This plate closes the top of a welded pedestal and carries a robot's base; 300 a year. The datum is the robot's turning axis, on the upper face. Below, four 180 mm square tubes are welded on, centred at x = -265 and 135, y = ±200.

The base is held from above by M20 screws that reach 24 mm into the plate, at (166, ±248), (82, ±270), (-168, ±270) and (-262, ±248). Two 16 mm dowels at (-43, ±272) must bring a refitted robot back to its taught points. A hard stop tilts the base with up to 14 kN m. A fitter has to get a hand up between the legs to a drain plug at (-42, 0) and to cables that bend round the axis, out to about x = 150.

The base needs a flat, stiff seat with threads in it, and welding four legs on will pull any plate out of flat. So I start from 35 mm S235, cut to outline, and finish it only after welding: the top is milled, ground to 29.5, then drilled, tapped and reamed. This takes off 5.5 mm. A 30 mm blank would leave only 0.5 mm for it, and rolled plate alone can be 2 mm out of flat over this length, before the welds pull it.

The thickness gives the M20 screws their 24 mm of thread with some to spare. With 14 kN m on the eight screws, a corner screw sees about 14 kN at worst, which is light for M20. The dowel holes are reamed 20 deep, so the dowels have a floor to stand on.

The plate is 608 x 690, which leaves at least 10 mm beyond the legs for the welds. But the M20 holes at (-168, ±270) reach 3 mm over the legs' faces at x = -175, and their drill would cut into the weld there. So the weld leaves out 30 mm under each of these two holes, about 4% of its run round the leg. The drill and the tap then only nick the end of the leg's 6 mm wall, by up to 3 mm. The hand hole is 280 x 160 with 40 mm corners, from x = -120 to 160. It takes in the drain and the cables, and with its bevel keeps 29 mm from the legs. The outline and the hand hole have a 1 mm bevel on both rims, the upper ones cut after grinding. Without it the hand hole's edges would be sharp where a hand goes in and cables pass.

CAD program (CadQuery, mm):

```python
"""Top plate. Its underside lies on z = 0, so the datum on its upper face is at z = 29.5."""

import math
import cadquery as cq

TOP_T = 29.5  # the top is milled and ground down to TOP_T after welding
RIM_BEVEL = 1  # takes the sharp edge off both rims of the outline and of the hand hole
BASE_BOLTS = [(166, -248), (166, 248), (82, 270), (-168, 270), (-262, 248), (-262, -248), (-168, -270), (82, -270)]  # the legs' welds leave out 30 mm under the two at x = -168
BASE_BOLT_D = 20
BASE_DOWELS = [(-43, y) for y in (-272, 272)]  # keep the taught points when the robot is refitted
DOWEL_D = 16
DOWEL_DEPTH = 20

# the hand hole reaches the cables and the drain plug
hand_hole = (
    cq.Workplane("XY")
    .center(20, 0)
    .rect(280, 160)
    .extrude(TOP_T)
    .edges("|Z")
    .fillet(40)
)

plate = (
    cq.Workplane("XY")
    .center(-68, 0)
    .rect(608, 690)
    .extrude(TOP_T)
    .edges("|Z")
    .fillet(15)
    .cut(hand_hole)
    .faces("|Z")
    .edges()
    .chamfer(RIM_BEVEL)
)

plate = (
    plate.faces(">Z")
    .workplane(origin=(0, 0, TOP_T))
    .pushPoints(BASE_BOLTS)
    .hole(BASE_BOLT_D)
)

# a jig's drill has a point of 118 degrees, and its reamer goes to the bottom
r = DOWEL_D / 2
core = r - 0.1
dowel_hole = (
    cq.Workplane("XZ")
    .polyline([
        (0, 0),
        (r, 0),
        (r, -DOWEL_DEPTH),
        (core, -DOWEL_DEPTH),
        (0, -DOWEL_DEPTH - core / math.tan(math.radians(118 / 2))),
    ])
    .close()
    .revolve(360, (0, 0), (0, 1))
)
for x, y in BASE_DOWELS:
    plate = plate.cut(dowel_hole.translate((x, y, TOP_T)))

result = plate
```
